Inside a drone's plug-on rangefinder turret, one piece closes the foot and holds the scan motor and the plug. Datum, in mm: x and y from the scan axis, z above the ground; the foot's lower face is at z 61.6.

- Turret shell round it, into which the piece is glued: inside x ±9.4, y −7.6 to 15.0, with corners of about 3.8.
- Motor: 6.0 across, about 16.5 long, upright at y 3, lower end at z 62.9; its leads leave its side at z 72.6. Its pinion drives an internal gear on the scan axis. The 3.0 between centres must hold within 0.1 at the pinion, above z 79.7.
- Motor reaction: up to 11 mN m.
- Plug, 8.25 x 2.4, passes down at y 10.6. Its board's underside is at z 65.8, with holes at x ±6.5. Unplugging pulls with up to 20 N.
- 30,000 a year.

The mesh decides this piece. The motor is held only at its lower end, and its pinion runs more than 16 mm higher, so a small lean in the socket grows into a wrong centre distance.

An ordinary moulded hole needs draft, and a motor can lean in it. I therefore put three flats without draft in the socket, each 3.0 mm from the motor's axis. They touch the motor along their height and stand it upright. Between them the hole is up to 0.15 mm wider all round, and that space takes the glue, which also holds the reaction torque. The socket is 6.9 mm deep, with a wall of about 1.1 mm.

The drawing alone doesn't secure the 0.1 at the pinion. With 0.05 mm of play between the flats, the motor can lean by 0.05 in 6.9. At z 79.7, 13.3 mm above the socket's middle, that makes 0.05 x 13.3 / 6.9 = 0.10, the whole allowance. The core that forms the flats must therefore start full size and be ground down until trial mouldings hold the motor without play. The plate can also shift in the shell until its glue sets. It must be glued while pressed against the shell's front, where the gap is at most 0.08: the pinion then sits that much nearer the scan axis, which loosens the mesh and can't bind it.

The rest is a plate of PC-ABS, 1.2 mm thick, that fits inside the shell. It has a slot for the plug, and two posts to which the plug's board is screwed. Unplugging presses the board onto the posts; the screws hold it when the plug is pushed in. A flat at the back leaves room for the mould's gate mark.

The part in CadQuery (millimetres):

```python
"""Turret base."""

from math import cos, radians, sin, tan
import cadquery as cq

DRAFT = 1.0
GATE_ROOM = 0.7  # left free over a gate's vestige
PILOT = 1.3
BOSS = 3.6
TURRET_Z = 61.6
PEDESTAL_FOOT = (10.6, -8.8, 16.5)
MODULE, RING_TEETH, PINION_TEETH = 0.4, 26, 11
PINION_Y = MODULE * (RING_TEETH - PINION_TEETH) / 2
SCAN_MOTOR_Z = TURRET_Z + 1.3
SCAN_MOTOR_D = 6.0
USB_PLUG = (8.25, 2.4)
USB_Y = 10.6
USB_SCREW = 6.5
USB_PLUG_Z = TURRET_Z + 4.2
TURRET_SCREWS = [(side * USB_SCREW, USB_Y) for side in (1, -1)]


def polar(radius, angle, centre=(0, 0)):
    return centre[0] + radius * cos(radians(angle)), centre[1] + radius * sin(radians(angle))


def lean(height, angle=DRAFT):
    return height * tan(radians(angle))


def block(x0, x1, y0, y1, z0, z1):
    return (
        cq.Workplane("XY", origin=((x0 + x1) / 2, (y0 + y1) / 2, z0))
        .rect(x1 - x0, y1 - y0)
        .extrude(z1 - z0)
    )


def peg(at, d, z0, z1, taper=DRAFT):
    """A round boss or hole of diameter d at z0, narrowing toward z1 by the draft."""
    height = abs(z1 - z0)
    way = cq.Vector(0, 0, 1 if z1 > z0 else -1)
    cone = cq.Solid.makeCone(d / 2, d / 2 - lean(height, taper), height, cq.Vector(*at, z0), way)
    return cq.Workplane(obj=cone)


def post(at, root, tip, d=BOSS):
    """A screw boss, d across at its tip."""
    return peg(at, d + 2 * lean(abs(tip - root), 0.6), root, tip, 0.6)


def pilot(at, mouth, floor, d=PILOT, taper=0.6):
    """The cored hole for a thread-forming screw, with its lead-in; d holds 2 below the mouth."""
    wide, narrow = d / 2 + lean(1.8, taper), d / 2 - lean(mouth - floor - 2, taper)
    return (
        cq.Workplane("XZ")
        .polyline([(0, mouth + 0.1), (wide + 0.3, mouth + 0.1), (wide, mouth - 0.2), (narrow, floor), (0, floor)])
        .close()
        .revolve(360, (0, 0, 0), (0, 1, 0))
        .translate((*at, 0))
    )


top, motor = TURRET_Z + 1.2, (0, PINION_Y)
half, front, back = PEDESTAL_FOOT
inset = 1.25

base = (
    block(-half + 0.1 + inset, half - 0.1 - inset, front + 0.03 + inset, back - 0.36 - inset, TURRET_Z, top)
    .edges("|Z")
    .fillet(5 - inset)
)
# a flat for the gate
base = base.cut(block(-half, half, back - 1.6 - GATE_ROOM, back, TURRET_Z - 1, top + 1))

base = base.union(peg(motor, 8.5, top, top + 7))
for at in TURRET_SCREWS:
    base = base.union(post(at, top, USB_PLUG_Z))

# Three flats without draft stand the motor upright in its glue, and so set the pinion's mesh
flats = (
    cq.Workplane("XY", origin=(0, 0, SCAN_MOTOR_Z))
    .polyline([polar(SCAN_MOTOR_D, angle, motor) for angle in (30, 150, 270)])
    .close()
    .extrude(top + 8 - SCAN_MOTOR_Z)
)
base = base.cut(peg(motor, SCAN_MOTOR_D + 0.3, top + 8, SCAN_MOTOR_Z, 0.6).intersect(flats))
base = base.cut(peg(motor, SCAN_MOTOR_D + 0.7, top + 7, top + 6.2, 30))

usb_half, usb_deep = USB_PLUG[0] / 2 + 0.12, USB_PLUG[1] / 2 + 0.12
base = base.cut(
    block(-usb_half, usb_half, USB_Y - usb_deep, USB_Y + usb_deep, TURRET_Z - 1, top + 1)
    .edges("|Z")
    .fillet(usb_deep - 0.1)
)
for at in TURRET_SCREWS:
    base = base.cut(pilot(at, USB_PLUG_Z, TURRET_Z - 0.1))

result = base
```
